- During assembly and service this post alone holds a drone's two circuit boards to the frame; nothing bears on its top.
- It stands 18.03 mm behind the frame's centre. Heights below are from the plate's top face.
- The plate has a seat for it, 2.5 mm wide and 0.7 mm deep, above a 1.7 mm hole.
- An M1.6 x 0.35 screw comes up through that hole; its tip ends at 9.5 mm. Design for 95 N of pull.
- Two silicone grommets surround the post, 4.4 mm across, bore 2.3 mm. Together they must be kept at 7.9 mm.
- A capacitor's legs pass 2.3 mm from the axis on both sides at 3.9 mm height.
- The fitter drives the screw from below and has to keep the post from turning, from above.
- Yearly need: 4,000.

A loose nut on top would be one more piece to handle, so the post is its own nut: a sleeve turned from 7075-T6, with milled flats, then tumbled and anodised.

M1.6 is tapped through the top 3.2 mm, two diameters, and the screw fills 3.0 mm of it. Below the thread the bore opens to 1.7 mm, so the screw runs in freely. The pull then squeezes the shank between thread and seat: 95 N / 2.25 mm² = 42 MPa.

The shank is 2.4 mm across, which fits the seat with 0.1 mm of play and grips the grommets. The 4.4 mm head begins at 7.9 mm and holds them at that height, well above the capacitor's legs. Two flats, 4 mm apart over the head's full 1.8 mm, take a thin spanner.

The model, in build123d:

```python
"""Stack nut. The rear post: a sleeve nut, tapped two diameters deep."""

import math
from build123d import *

PLATE_TOP = 20
STACK_HOLE_D = 1.7
SEAT_DEPTH = 0.7
LEAD_IN = 0.1
POST_D = 4.4
STACK_THREAD = 1.6
STACK_TUBE_D, NUT_FLATS = 2.4, 4  # the shank's diameter, and the width across the head's two flats
NUT_Z = 27.9
EYELET_Z = 29.7


def tangent(a, b):
    """The ends of the straight run from circle a to circle b (x, y, radius; a hollow has a negative radius)."""
    way = Vector(b[0] - a[0], b[1] - a[1])
    turn = math.atan2(way.Y, way.X) - math.acos((a[2] - b[2]) / way.length)
    return [Vector(x + r * math.cos(turn), y + r * math.sin(turn)) for x, y, r in (a, b)]


def belt(circles):
    """The face inside a line drawn anticlockwise round these circles."""
    runs = [tangent(a, b) for a, b in zip(circles, circles[1:] + circles[:1])]
    edges = []
    for before, (start, end), circle in zip(runs[-1:] + runs, runs, circles):
        if circle[2]:
            edges.append(Edge.make_tangent_arc(before[1], before[1] - before[0], start))
        edges.append(Edge.make_line(start, end))
    return Face(Wire(edges))


def rounded(corners):
    """The face inside a polygon whose corners (x, y, radius) are rounded."""
    points, circles = [Vector(x, y) for x, y, _ in corners], []
    for a, b, c, (_, _, r) in zip(points[-1:] + points, points, points[1:] + points[:1], corners):
        into, out = (b - a).normalized(), (c - b).normalized()
        centre = b + (out - into) * (r / abs(into.cross(out).Z)) if r else b
        circles.append((centre.X, centre.Y, math.copysign(r, into.cross(out).Z)))
    return belt(circles)


def turned(profile):
    """A solid of revolution about z from its (radius, z) corners."""
    with BuildPart(mode=Mode.PRIVATE) as body:
        with BuildSketch(Plane.XZ):
            add(rounded([(r, z, 0) for r, z in profile]))
        revolve(axis=Axis.Z)
    return body.part


def post(bore):
    """A tube with a head, which holds the grommets down; bore: its corners, from the top down."""
    tube, head, under, top = STACK_TUBE_D / 2, POST_D / 2, NUT_Z - PLATE_TOP, EYELET_Z - PLATE_TOP
    return turned([(STACK_HOLE_D / 2, -SEAT_DEPTH), (tube - LEAD_IN, -SEAT_DEPTH), (tube, LEAD_IN - SEAT_DEPTH), (tube, under), (head, under), (head, top), *bore])


top, thread = EYELET_Z - PLATE_TOP, STACK_THREAD / 2
with BuildPart() as nut:
    add(post([(thread, top), (thread, top - 2 * STACK_THREAD), (STACK_HOLE_D / 2, top - 2 * STACK_THREAD)]))
    with BuildSketch(Plane.XY.offset(top)):
        with GridLocations(NUT_FLATS + 1, 0, 2, 1):
            Rectangle(1, POST_D)
    extrude(amount=NUT_Z - EYELET_Z, mode=Mode.SUBTRACT)

result = nut.part
```
